A lift's stepper motor hangs under a 5 mm plate, with its pulley and belt in the space between. Four supports carry it, four a year.

- Distance from the plate's underside to the motor's face: 57 mm.
- Motor: 0.69 kg, 5 mm flange, four 5 mm holes on a 47.14 mm square.
- In the plate, the same pattern is cut as slots 4.5 mm wide, so that the motor can move 2 mm each way to tighten the belt.
- M4 x 12 screws are used at both ends.
- The pulley's flanges are 29 mm in diameter, and the belt is 27.4 mm wide over the pulley. It leaves midway between two of the supports.
- The belt pulls with 42 N at the rated load.

The belt's 42 N is shared by four pillars held at both ends. Each bends with 42 × 57 / 8 = 300 N mm. A 10 mm round bar has a section modulus of 98 mm³, so the stress is about 3 MPa. The diameter is therefore chosen for its ends: 10 mm bears well on both sides of a 4.5 mm slot, and still leaves about 5 mm beside the belt.

I turn the pillars from 6061 bar and face them to 57 mm against one stop, because unequal lengths would tilt the pulley and walk the belt.

Both ends are tapped M4, 13 mm deep. The screws reach 7 mm into them, past 5 mm of plate or flange, so they can't bottom. The middle stays solid. A 0.5 mm chamfer at each end keeps burrs off the plate when the motor is slid to tighten the belt.

The model, in OpenSCAD:

```openscad
// Motor pillar.

$fn = 96;

M4 = 4;
TAP_DEPTH = 13;
HEAD_Z = 841;
PILLAR = 10;
LIFT_MOTOR_Z = 784;

eps = 0.01;

d = PILLAR;
length = HEAD_Z - LIFT_MOTOR_Z;

// A round piece, from the (diameter, z) corners of its half section.
module turned(points) {
    rotate_extrude()
        polygon([for (p = points) [p[0] / 2, p[1]]]);
}

difference() {
    turned([[0, 0], [d - 1, 0], [d, 0.5], [d, length - 0.5], [d - 1, length], [0, length]]);

    translate([0, 0, -eps])
        cylinder(d = M4, h = TAP_DEPTH + eps);
    translate([0, 0, length - TAP_DEPTH])
        cylinder(d = M4, h = TAP_DEPTH + eps);
}
```
